A walking toy dinosaur needs a lower jaw that swings about 20° once a second; 200,000 a year. From the hinge axis, two coaxial 2.6 mm pins point inward from posts whose faces are 8.4 mm apart, and their tips are 4 mm apart. In a frame leaning back 18°, a 4.2 mm cross bar lies 8.3 mm above the axis with its front face 4.1 mm behind it; it moves 2 mm each way and pushes forward to open the mouth. A 4 mm closing spring pushes back 11.1 mm above the axis, on a seat 1.7 mm behind it. A 2.4 mm post, which reaches from the head's right side to the middle, stops the jaw as it shuts; it stands 12 mm above the axis, its centre 6.4 mm behind. A tooth plate rests 13.6 mm below the axis, and two 2.4 mm tongue pegs come down through it, 27 and 44 mm ahead. The head above is 43 mm wide 10 mm ahead of the hinge and 18 mm wide at 56 mm. The teeth may be pulled forward with 70 N, and no gap should show at the mouth's corners.

Hinge, pusher and spring all sit above the mouth, so the jaw needs a lever that rises from the throat between the hinge posts. I mould it in one piece with a 1.6 mm ABS shell. The shell opens upward, and a slide forms the 2.8 mm hinge holes.

The lever is a channel open to the front. Its 1.4 mm web seats the spring, and its two flanks, about 1.9 mm thick at the hinge, run on the pins. The straight part of a 70 N pull bears on them with 70/(2 × 2.6 × 1.9) = 7 MPa. The teeth sit below the axis, so the pull also turns the jaw shut against its stop, which adds to that. A narrow rib on the back of the web meets the cross bar.

Two bosses under the tooth plate take the tongue's pegs and support the plate. At each corner of the mouth a 1.1 mm web stands up from the jaw and slides inside the upper lip. Its top lies 0.2 mm below the hinge axis at 10 mm ahead and climbs evenly to 3.2 mm above the axis at its front end. So it still overlaps the lip by about 0.3 mm or more with the jaw 16.5° further open than drawn, its full opening. A nearly level top, 1 to 1.4 mm below the axis, would then lie below the lip, by about 1 mm at 10 mm ahead and 3.4 mm at the front end, and a gap would show. The web would meet the head's screw boss, 12 mm ahead of the hinge, as the mouth shuts. I ask the head's designer to move that boss up by 1.5 mm, which leaves 0.5 mm between them, and the lamp leads that cross just above it by 1 mm. The web ends 3.4 mm ahead of the hinge, as a longer one would come too close to the neck's link when the head turns. Behind it a slit about 4 mm long and 2 to 3 mm high still shows at full opening; whether that may stay is the lead engineer's choice. The outside carries shallow scales that fade toward the lip.

The part in FreeCAD (millimetres):

```python
"""Jaw. The hinge axis runs along y through x = -99, z = 122; -x is ahead and z is up."""

import math
import FreeCAD as App
import Part
from FreeCAD import Vector

WALL = 1.6
DRAFT = 3  # of the skin at its parting lines
SPINE_Z = 105  # height of the neck frame's origin
NECK_LEAN = 18
JAW_TOP = 118
JAW = [(-158.5, 7.5, 107, 3), (-153, 9.5, 102.5, 3), (-146, 11, 100.5, 3), (-135, 13, 100, 3), (-126, 15.5, 100, 3), (-117, 19.5, 98, 2.7),
    (-109, 22, 95.5, 2.5), (-103, 21, 93, 2.4), (-93, 18.5, 92.5, 2.4)]
JAW_SWELLS = [(-121, 0, 4.5, 7, 0, 2.2)]  # dewlap
LOWER_LIP = [(-163, 112.3), (-155, 112.2), (-146, 111.2), (-134, 110.2), (-125, 110.7), (-119, 113.3), (-114, 116.5), (-108, 116.7), (-93, 116.7)]
NECK_JOINT = (-88.5, 9.5)


def tan(degrees):
    return math.tan(math.radians(degrees))


def sin(degrees):
    return math.sin(math.radians(degrees))


def cos(degrees):
    return math.cos(math.radians(degrees))


def neck(u, v):
    """(x, z) of the place u ahead of the neck's axis and v up along it."""
    return NECK_JOINT[0] - u * cos(NECK_LEAN) + v * sin(NECK_LEAN), SPINE_Z + u * sin(NECK_LEAN) + v * cos(NECK_LEAN)


JAW_END = -99  # x of the jaw's leaning rear edge at the height SPINE_Z, just inside the head's throat
JAW_HINGE = (-99, 122)
JAW_PIN_D = 2.6
LEVER_HALF, LEVER_BACK, LEVER_WEB, LEVER_TOP = 4.2, 12.1, 1.4, 27  # the jaw's lever
GUM_Z = 110
PLATE_T = 1.6
PEG_D = 2.4
MOUTH_WEB, MOUTH_WEB_T = [(-116, 14.8, 125.4), (-109, 16.3, 121.8), (-102, 16.4, 119.6)], 1.1  # the skin in the mouth's corner: x, y of its inner face, top
TONGUE_PEGS = (-143, -126)
PUSHER_U = 11.1


def ease(t):
    t = min(max(t, 0), 1)
    return t * t * (3 - 2 * t)


def row_at(rows, s):
    """A table's row at s, on curves that pass through the given rows and never overshoot them."""
    s = min(max(s, rows[0][0]), rows[-1][0])
    k = min(sum(r[0] <= s for r in rows), len(rows) - 1) - 1
    h = rows[k + 1][0] - rows[k][0]
    t, out = (s - rows[k][0]) / h, []
    for i in range(1, len(rows[0])):
        a, b, c = ((rows[j + 1][i] - rows[j][i]) / (rows[j + 1][0] - rows[j][0]) for j in (max(k - 1, 0), k, min(k + 1, len(rows) - 2)))
        p, q = (2 * m * b / (m + b) if m * b > 0 else 0 for m in (a, c))
        out.append((1 + 2 * t) * (1 - t) ** 2 * rows[k][i] + t * (1 - t) ** 2 * h * p + t * t * (3 - 2 * t) * rows[k + 1][i] + t * t * (t - 1) * h * q)
    return out


def stations(start, end, step, nose):
    """Places for a loft's sections, each with the share of its full size; the start closes round over the nose's depth."""
    a = start + nose
    n = max(round(2.2 * nose / step), 5)
    turns = [85 * k / n for k in range(1, n + 1)]
    count = max(round((end - a) / step) - 2, 4)
    count += (1 - count - n) % 6  # 6 n + 2 sections loft to a plain cubic surface
    return [*((a - nose * sin(t), cos(t)) for t in turns[::-1]), *((a + (end - a) * k / count, 1) for k in range(count + 1))]


def lengths(points):
    """The way along a line of points, at each of them."""
    run = [0]
    for a, b in zip(points, points[1:]):
        run.append(run[-1] + math.dist(a, b))
    return run


def arch(half, depth, n, count):
    """Half a section as evenly spaced (across, out) points from rim to rim: a superellipse, drafted at both rims."""
    fine = []
    for k in range(241):
        c, s = cos(180 * k / 240), sin(180 * k / 240) if k < 240 else 0
        out = depth * s ** (2 / n)
        fine.append((-math.copysign((half - min(tan(DRAFT) * out, 0.5 * half)) * abs(c) ** (2 / n), c), out))
    run = lengths(fine)
    points = [fine[0]]
    for k in range(1, count):
        s = run[-1] * k / count
        i = sum(r <= s for r in run) - 1
        t = (s - run[i]) / (run[i + 1] - run[i])
        points.append(tuple(p + (q - p) * t for p, q in zip(fine[i], fine[i + 1])))
    return [*points, fine[-1]]


def swell(swells, x, z, wall=0):
    """How far the swellings stand out at a place; with wall, how far the room inside may follow them."""
    if wall:
        return min(swell(swells, x + 0.8 * wall * cos(t), z + 0.8 * wall * sin(t)) for t in range(0, 360, 60))
    return sum(h * math.exp(-(((x - a) * cos(t) + (z - b) * sin(t)) / p) ** 2 - (((z - b) * cos(t) - (x - a) * sin(t)) / q) ** 2)
        for a, b, p, q, t, h in swells if abs(x - a) < 3 * max(p, q))


def pebble(a, b, pitch):
    """Scales in staggered, slightly uneven rows, between -1 in the furrows and 0."""
    row, column = round(b / pitch), round(a / pitch)
    near = sorted(math.dist((a / pitch, b / pitch), (i + j % 2 / 2 + 0.2 * sin(137 * i + 71 * j), j + 0.2 * sin(59 * i + 113 * j)))
        for i in range(column - 2, column + 2) for j in range(row - 1, row + 2))
    return ease((near[1] - near[0]) / 0.45) - 1


def carve(points, relief, draft=DRAFT):
    """Half a section with relief(across, out, way round) laid on it, and kept free of undercuts."""
    run, out = lengths(points), []
    for k, (v, w) in enumerate(points):
        a, b = points[max(k - 1, 0)], points[min(k + 1, len(points) - 1)]
        h = relief(v, w, run[k] - run[-1] / 2) / math.dist(a, b)
        out.append([v - h * (b[1] - a[1]), w + h * (b[0] - a[0]) if w else 0])
    for way, order in ((1, out), (-1, out[::-1])):
        for a, b in zip(order[:len(out) // 2], order[1:]):
            b[0] = way * max(way * b[0], way * a[0] + tan(draft) * abs(b[1] - a[1]))
    return out


def curve(points):
    n = len(points) - 3
    spline = Part.BSplineCurve()
    spline.buildFromPolesMultsKnots(points, [4] + [1] * (n - 1) + [4], list(range(n + 1)), False, 3)
    return spline.toShape()


def half_body(sections):
    """A loft through half sections whose rims lie in one plane, closed by flat faces."""
    a, c = Vector(*sections[0][0]), Vector(*sections[-1][0])
    parting = App.Placement(a, App.Rotation(Vector(1, 0, 0), c - a))
    to_parting = parting.inverse()
    sections = [[Vector(*(round(d, 11) for d in to_parting.multVec(Vector(*p)))) for p in s] for s in sections]
    skin = Part.makeLoft([Part.Wire([curve(s)]) for s in sections], False, False, False, 8).Faces[0]
    sides = [e for e in skin.Edges if abs(e.CenterOfMass.z) < 0.01]
    ends = [e for e in skin.Edges if abs(e.CenterOfMass.z) >= 0.01]
    rims = [Part.makeLine(e.Vertexes[0].Point, e.Vertexes[-1].Point) for e in ends]
    lid = Part.Face(Part.Wire([sides[0], rims[0], sides[1], rims[1]]))
    shell = Part.makeShell([skin, lid, *(Part.Face(Part.Wire([e, r])) for e, r in zip(ends, rims))])
    shell.sewShape()
    solid = Part.makeSolid(shell)
    solid.Placement = parting
    return solid


def jaw_sections(wall, step, count):
    """The lower jaw up to JAW_TOP, or with wall the room inside it."""
    out = []
    for x, share in stations(JAW[0][0] + wall, JAW[-1][0] + wall, step, 6 - wall):
        half, low, full = row_at(JAW, x)
        rates = [math.hypot(1, p - q) for p, q in zip(row_at(JAW, x + 0.5), row_at(JAW, x - 0.5))]
        half = (half - wall * rates[0]) * share
        points = arch(half, (JAW_TOP - low - wall * rates[1]) * (1 - 0.3 * (1 - share) ** 2), full, count)
        points = [(y, w + ease(w / 7) * swell(JAW_SWELLS, x, y, wall)) for y, w in points]
        if wall:
            points = [(y, w or -1) for y, w in points]
        else:
            points = carve(points, lambda y, w, way: 0.25 * pebble(x, abs(way),
                    3.2) * ease((row_at(LOWER_LIP, x)[0] - JAW_TOP + w - 2) / 2) * ease((-102 - x) / 2) * share, 1.5)
        out.append([(x + tan(3) * w * (1 - share), y, JAW_TOP - w) for y, w in points])
    return out


def jaw(wall=0):
    return half_body(jaw_sections(wall, 1.5 if wall else 0.75, 36 if wall else 84))


def rod(x, z0, z1, d, draft):
    """A round post from z0 down to z1, d across at z0, that widens toward z1 by its draft."""
    return Part.makeCone(d / 2, d / 2 + (z0 - z1) * tan(draft), z0 - z1, Vector(x, 0, z0), Vector(0, 0, -1))


def rib(points, y0, y1):
    """A polygon of the side view, drawn from y0 to y1."""
    corners = [Vector(x, y0, z) for x, z in points]
    return Part.Face(Part.makePolygon([*corners, corners[0]])).extrude(Vector(0, y1 - y0, 0))


def upright(x0, x1, y0, y1, z0, z1, draft=0.6):
    """A rectangle of the plan, drawn from z0 to z1, that widens toward z1 by its draft."""
    def outline(z):
        by = abs(z - z0) * tan(draft)
        corners = [Vector(x0 - by, y0 - by, z), Vector(x1 + by, y0 - by, z), Vector(x1 + by, y1 + by, z), Vector(x0 - by, y1 + by, z)]
        return Part.makePolygon([*corners, corners[0]])
    return Part.makeLoft([outline(z0), outline(z1)], True, True)


def oblong(u0, u1, v0, v1):
    """A rectangle in the neck's frame."""
    return [neck(u0, v0), neck(u1, v0), neck(u1, v1), neck(u0, v1)]


def lip_cut(lip, corners, ys):
    """A lip's line closed by straight sides, drawn across the head."""
    def outline(y):
        line = [Vector(x, y, z) for x, z in lip]
        spline = Part.BSplineCurve()
        spline.interpolate(line)
        rest = Part.makePolygon([line[-1], *(Vector(x, y, z) for x, z in corners), line[0]])
        return Part.Wire([spline.toShape(), *rest.Edges])
    return Part.makeLoft([outline(y) for y in ys], True, True)


def jaw_trim(ys=(-30, 30)):
    """What is cut off the jaw: all above the lower lip, and all behind its rear edge."""
    end = (NECK_JOINT[0] - JAW_END) * cos(NECK_LEAN)
    return [lip_cut(LOWER_LIP, [(LOWER_LIP[-1][0], 125), (LOWER_LIP[0][0], 125)], ys), rib(oblong(-40, end, -40, LEVER_TOP), -50, 50)]


def lever_channel(top=LEVER_TOP + 1):
    return rib(oblong(0, LEVER_BACK, -30, top), -LEVER_HALF - 0.6, LEVER_HALF + 0.6)


def mouth_web(side):
    """The skin that closes the corner of the mouth: it stands on the jaw and slides inside the upper lip."""
    def outline(x, y, top):
        flare = (top - 95) * tan(0.6)
        corners = [Vector(x, side * b, z) for b, z in ((y, top), (y + MOUTH_WEB_T, top), (y + MOUTH_WEB_T + flare, 95), (y - flare, 95))]
        return Part.makePolygon([*corners, corners[0]])
    web = Part.makeLoft([outline(*row) for row in MOUTH_WEB], True, True)
    return web.common(upright(MOUTH_WEB[0][0] + 0.4, MOUTH_WEB[-1][0] - 0.4, -25, 25, 126, 94))


inside = jaw(WALL / 2)

# a channel section that rises from the throat and carries the hinge
lever = rib([neck(LEVER_BACK - 1, -19), neck(LEVER_BACK - 1, LEVER_TOP), neck(16.5, LEVER_TOP), neck(18.6, 13), neck(21.5, -19)], -8, 8)
lever = lever.common(upright(-125, -80, -LEVER_HALF - 0.19, LEVER_HALF + 0.19, 88, 140, -0.6))
lever = lever.cut(upright(-125, -80, -1.75, 1.75, 90, 140).common(rib(oblong(LEVER_BACK + LEVER_WEB, 30, -20, 40), -5, 5)))
lever = lever.cut(Part.makeCylinder((JAW_PIN_D + 0.2) / 2, 12, Vector(JAW_HINGE[0], -6, JAW_HINGE[1]), Vector(0, 1, 0)))
lever = lever.fuse([mouth_web(side) for side in (-1, 1)])
lever = lever.common(inside.fuse(Part.makeBox(60, 50, 40, Vector(-130, -25, JAW_TOP - 0.5))))

bosses = Part.makeCompound([rod(x, GUM_Z - PLATE_T, 95, 4.4, 0.6) for x in TONGUE_PEGS])
bosses = bosses.cut([rod(x, GUM_Z, 103, PEG_D + 0.22, -0.55) for x in TONGUE_PEGS])
bosses = bosses.common(inside)

part = jaw().cut(jaw(WALL))
part = part.cut(jaw_trim())
part = part.fuse([lever, bosses])
part = part.cut(lever_channel())
part = part.fuse(rib([neck(LEVER_BACK + 0.5, 15), neck(PUSHER_U, 17.5), neck(PUSHER_U, LEVER_TOP), neck(LEVER_BACK + 0.5, LEVER_TOP)], -0.7, 0.7))  # what the pusher bears on

result = part.removeSplitter()
Part.show(result)
```
